Where a servo's lead leaves its aluminium case, something has to grip it and keep the edges off the insulation. The lead has three cores of 1 mm side by side. It passes a notch 4.2 mm wide and 3.0 mm high in a wall 1.55 mm thick, with its centre 1.0 mm above the notch's floor. The notch is open at the top until a flat deck is screwed down over it.

Inside, a circuit board's edge lies 0.7 mm from the wall. The wall's inner face is flat for 3.9 mm across the middle, then runs into corners of 1.6 mm radius. Users tug at the lead when they unplug it. The lead is threaded through before it is soldered. The bay is dry and may reach 50 °C. The maker needs 10,000 a year.

The closing deck can do the clamping, so the grommet is moulded in soft TPE and made 3.35 mm high for a notch of 3.0 mm. Screwing the case together squeezes it by 0.35 mm.

The lead's slot is 3.0 × 0.8 mm. The cores are 1 mm thick, so the rubber presses on them even before the case is closed.

Against a tug, a lip on the inside stands 0.4 mm past the notch on each side. It is 0.6 mm thick, which leaves 0.1 mm to the board's edge. The lip is 5.0 mm wide, so the round corners press its two ends inward by 0.1 mm and use up that gap there; the soft TPE gives way, and may touch the board without harm. Outside, the grommet ends flush with the wall.

Slot and outline have no undercut along the lead, so the mould opens in that direction and a plain core forms the slot.

CAD program (build123d, mm):

```python
"""Grommet. Flush outside, lipped inside, and squeezed by the deck; its origin is the middle of the lead at the case's outer face."""

from build123d import *

CASE_L = 23.5
LOWER_H = 5.2
MOTOR_OUT = 5
SHELF_H = 1.9
CAVITY_TO = 10.2
LEAD_NOTCH_W, LEAD_NOTCH_FROM = 4.2, 2.2
BOARD_T = 0.8
BOARD_Z = MOTOR_OUT + SHELF_H
CORE_D = 1
LEAD_Z = BOARD_Z + BOARD_T + CORE_D / 2
FLANGE_T, FLANGE_OVER, GROMMET_SQUEEZE, LEAD_SQUEEZE = 0.6, 0.4, 0.35, 0.2


def level(z):
    return Plane.XY.offset(z)


wall, height = CASE_L / 2 - CAVITY_TO, LOWER_H - LEAD_NOTCH_FROM + GROMMET_SQUEEZE
with BuildPart() as grommet:
    with BuildSketch(level(MOTOR_OUT + LEAD_NOTCH_FROM - LEAD_Z)):
        Rectangle(LEAD_NOTCH_W, wall, align=(Align.CENTER, Align.MAX))
        with Locations((0, -wall)):
            Rectangle(LEAD_NOTCH_W + 2 * FLANGE_OVER, FLANGE_T, align=(Align.CENTER, Align.MAX))
    extrude(amount=height)
    with BuildSketch(Plane.XZ):
        SlotOverall(3 * CORE_D, CORE_D - LEAD_SQUEEZE)
    extrude(amount=wall + FLANGE_T, mode=Mode.SUBTRACT)

result = grommet.part
```
